Two side walls of an incubator's cabinet turn inward at the top and leave a gap 518 mm wide, which a roof plate has to close while it holds the walls square; no equipment stands on it. Taking the underside of those returns as zero height and the cabinet's front face as zero depth, the returns start 80.5 mm back, and the front frame's top flange, which slides on later from the front, ends 80 mm back with its underside at +0.5 mm. An electronics panel closes the rear, with its inner face 625.5 mm back and two screws 117.5 mm either side of the centre line at -9 mm, and the electronics below reach up to -5.8 mm; they slide out to the rear with the panel, and within 8 mm to either side of each of those two screws their hard parts reach only -16.8 mm, though leads, some of them at mains voltage, cross there at about -8 mm; the plant needs 1,000 roofs a year, and they are wiped with 70% ethanol.

I lay the plate under the returns, not over them. Its upper face is then at zero height, and the frame's flange slides over it with 0.5 mm of play.

It is 1.5 mm DC01 steel, laser-cut, spot-welded and coated with the cabinet. At 554 mm wide it laps each return by 18 mm, which is room for the welds. At the front it runs on 12 mm below the frame's flange, so the two overlap and leave only the 0.5 mm of play between them.

Below the plate only 4.3 mm is left above the electronics. It therefore has no ribs or side flanges, and the welded returns stiffen its edges.

Two tabs, 16 mm wide, fold down 15.5 mm at the rear, and so clear the hard parts that slide out beneath them by 1.3 mm. The leads that cross there would catch on the tabs: they must be tied down below -16.8 mm in the tabs' paths, and led round the tallest parts. They hold the panel's upper edge between the walls, and their faces lie in the plane of its inner face. Each has a 3.3 mm hole for a 4.2 mm tapping screw.

If the plate stopped short of the tabs' bends, 621.5 mm back, it would leave a slit 4 mm wide in front of the panel, through which ethanol can run onto the mains inlet and switch. Its rear edge therefore runs on to 625 mm back, over a width of 517 mm between the walls' returns, with 1.5 mm relief slits beside the tabs' bends. That still leaves a joint of 0.5 mm at the panel and at the end of each return, and one of the slits lies over the mains inlet, so a bead of silicone sealant must close the joints and the slits from above once the panel is on. It is cut to take the panel off, and renewed afterwards.

CAD program (OpenSCAD, mm):

```openscad
// Top. z = 984 is the underside of the walls' returns, and y = 0 the cabinet's front face.

$fn = 96;

T = 1.5;
PILOT = 3.3;
HALF = 324;
TOP = 986;
SEAM = 80;
REAR = 625.5;
RETURN = 65;
FIT = 0.5;  // play where one welded assembly slides over another
SHELL_TOP = TOP - FIT;
BACK = REAR + T;
TAB_X = 117.5;
TAB_SCREW_Z = 975;
TAB_WIDTH = 16;
RELIEF = 1.5;  // slits beside the tabs' bends
RELIEF_Y = REAR - 2 * T - 1;  // where the slits end, 1 mm in front of the bends

module block(x0, x1, y0, y1, z0, z1) {
    translate([x0, y0, z0])
        cube([x1 - x0, y1 - y0, z1 - z0]);
}

// Quarter arc from +x to +y about the centre c
function arc(c, r, steps = 24) =
    [for (i = [0 : steps]) c + r * [cos(90 * i / steps), sin(90 * i / steps)]];

// Section of a tab in y and z: down the rear, with a square bend to the top sheet
module tab_section() {
    r = T;  // inside of the bend
    top = SHELL_TOP - T;
    low = SHELL_TOP - 17;
    front = REAR - 20;
    c = [REAR - T - r, top - T - r];
    inner = arc(c, r);
    polygon(concat(
        [[REAR, low]],
        arc(c, r + T),
        [[front, top], [front, top - T]],
        [for (i = [len(inner) - 1 : -1 : 0]) inner[i]],
        [[REAR - T, low]]
    ));
}

module holes(d, reach = 6) {
    for (s = [-1, 1])
        translate([s * TAB_X, BACK, TAB_SCREW_Z])
            rotate([90, 0, 0])
                cylinder(d = d, h = 2 * reach, center = true);
}

x = HALF - RETURN + 18;
rear_x = HALF - RETURN - FIT;  // the rear edge passes between the walls' returns

difference() {
    union() {
        block(-x, x, SEAM - 12, RELIEF_Y, SHELL_TOP - 2 * T, SHELL_TOP - T);
        // rear edge, which runs on to the electronics panel; sealant closes the joints and the slits
        difference() {
            block(-rear_x, rear_x, RELIEF_Y - 1, REAR - FIT, SHELL_TOP - 2 * T, SHELL_TOP - T);
            for (s = [-1, 1])
                block(s * TAB_X - TAB_WIDTH / 2 - RELIEF, s * TAB_X + TAB_WIDTH / 2 + RELIEF,
                      RELIEF_Y, REAR, SHELL_TOP - 3 * T, SHELL_TOP);
        }
        // tabs for the electronics panel
        for (s = [-1, 1])
            translate([s * TAB_X - TAB_WIDTH / 2, 0, 0])
                rotate([90, 0, 90])
                    linear_extrude(height = TAB_WIDTH)
                        tab_section();
    }
    holes(PILOT);
}
```
